A robot's steered wheel, 305 mm across, is held from one side only. This link joins its fixed axle to the steering knuckle. Sizes in mm are outward from the wheel's middle plane and up from the axle.

- Axle end: face 36 out, 12 spigot 5 long, four M5 threads on a 17 square. The wheel motor's 6 mm cable comes out through the spigot and needs a way through the link.
- Brake disc: 140 across, 28 to 30 out.
- Knuckle: flat face 63 out, from 85 to 131 up. M6 screws come through it at 116 up (±9 sideways) and 92 up (centre); 6 mm dowels at 102 up, ±10.
- Brake caliper: hangs from a face 31 below the axle, on M5 screws 45 and 62 out.
- Loads: 400 N sideways in the wheel's plane at the axle, with 200 N along the axle at the tread.
- Outdoor dust; two a year.

Twist governs this part. The 200 N acts at the tread, 152 mm from the axle, and the 400 N acts 44 mm away from the link's middle. Together they make about 48 N m.

I mill the link from 7075, 36 mm wide. Its inner face lies in one plane 36 mm out, 6 mm clear of the disc. The knuckle's pad is 27 mm thick, enough for 15 mm of M6 thread and for dowels that fix the wheel's angle. Below it the link narrows to a waist of about 16.5 mm, then widens to 36 mm at the bottom for the caliper's two threads.

An 11 mm recess in the inner face saves mass and leaves a channel section at the waist. Treated as an open channel, it sees about 90 MPa of shear, roughly a third of what 7075 can take. A pocket from outside leaves 16 mm under the axle's four screws and room for their heads.

CAD program (CadQuery, mm):

```python
"""Wheel carrier. x is outward from the wheel's middle plane; z is up, with the axle at z = -203."""

import math
import cadquery as cq

PRESS = 0.02  # off a bearing seat, N7, a dowel's hole, or a keyway, P9
LEAD = 0.5  # lead-in chamfer
CLEARANCE = {3: 3.4, 4: 4.5, 5: 5.5, 6: 6.6, 8: 9, 10: 11, 12: 13.5}
PITCH = {3: 0.5, 4: 0.7, 5: 0.8, 6: 1, 8: 1.25, 10: 1.5, 12: 1.75}
KNUCKLE_Y = (19, 87)
HORN_KNEE = -60
HORN_END = HORN_KNEE - (KNUCKLE_Y[1] - KNUCKLE_Y[0])
ARM_AXLE = 203  # the axle lies this far below z = 0
CARRIER_X, CARRIER_WAIST, CARRIER_PAD, CARRIER_TOE = 36, 52, 63, 72
CARRIER_W, CARRIER_TOP, CARRIER_END = 36, -75, -234


def thread(body, plane, points, d, length, grip):
    """Blind tapped holes for screws of that length; grip is what lies between a head's seat and the thread."""
    depth = math.ceil(length - grip + 2 * PITCH[d])
    return (
        body.copyWorkplane(cq.Workplane(plane))
        .pushPoints(points)
        .hole(d, depth)
        .pushPoints(points)
        .hole(d - PITCH[d], depth + 2 * PITCH[d])
    )


CARRIER_SCREWS = [(-9, -87), (9, -87), (0, -111)]  # (y, z)
CARRIER_DOWELS = [(-10, -101), (10, -101)]  # (y, z)
HUB_MOTOR_GRIP = 16
CALIPER_SCREWS = [(45, 0), (62, 0)]  # (x, y)

knee = HORN_END + 8
carrier = (
    cq.Workplane("XZ")
    .polyline(
        [
            (CARRIER_X, CARRIER_TOP),
            (CARRIER_PAD, CARRIER_TOP),
            (CARRIER_PAD, knee),
            (CARRIER_WAIST, knee - 11),
            (CARRIER_TOE, CARRIER_END),
            (CARRIER_X, CARRIER_END),
        ]
    )
    .close()
    .extrude(CARRIER_W / 2, both=True)
)
for x, z, radius in (
    (CARRIER_X, CARRIER_TOP, 6),
    (CARRIER_PAD, CARRIER_TOP, 2),
    (CARRIER_PAD, knee, 2),
    (CARRIER_WAIST, knee - 11, 6.5),
):
    carrier = carrier.edges(cq.selectors.NearestToPointSelector((x, 0, z))).fillet(radius)

# Pocket in the inner face
low, high = -ARM_AXLE + 21, knee - 6
carrier = carrier.cut(
    cq.Workplane("YZ", origin=(CARRIER_X, 0, (low + high) / 2))
    .rect(26, high - low)
    .extrude(11)
    .edges("|X")
    .fillet(6.5)
)

# Recess behind the hub motor's flange
carrier = carrier.cut(
    cq.Workplane("YZ", origin=(CARRIER_X + HUB_MOTOR_GRIP, 0, -ARM_AXLE))
    .rect(30, 30)
    .extrude(30)
    .edges("|X")
    .fillet(5.5)
)

# Hub motor's seat with its lead-in, and its screws
hub = cq.Workplane("ZY", origin=(CARRIER_X, 0, -ARM_AXLE))
carrier = (
    carrier.copyWorkplane(hub)
    .pushPoints([(0, 0)])
    .hole(12, HUB_MOTOR_GRIP)
    .edges(cq.selectors.NearestToPointSelector((CARRIER_X, 0, -ARM_AXLE)))
    .chamfer(LEAD)
)
carrier = carrier.copyWorkplane(hub).rarray(17, 17, 2, 2).hole(CLEARANCE[5], HUB_MOTOR_GRIP)

# Tapped holes and dowels
pad = cq.Plane(origin=(CARRIER_PAD, 0, 0), xDir=(0, 1, 0), normal=(1, 0, 0))
end = cq.Plane(origin=(0, 0, CARRIER_END), xDir=(1, 0, 0), normal=(0, 0, -1))
carrier = thread(carrier, pad, CARRIER_SCREWS, 6, 30, 17)
carrier = thread(carrier, end, CALIPER_SCREWS, 5, 25, 17)
carrier = (
    carrier.copyWorkplane(cq.Workplane(pad))
    .pushPoints(CARRIER_DOWELS)
    .hole(6 - PRESS, CARRIER_PAD - CARRIER_X)
)

result = carrier
```
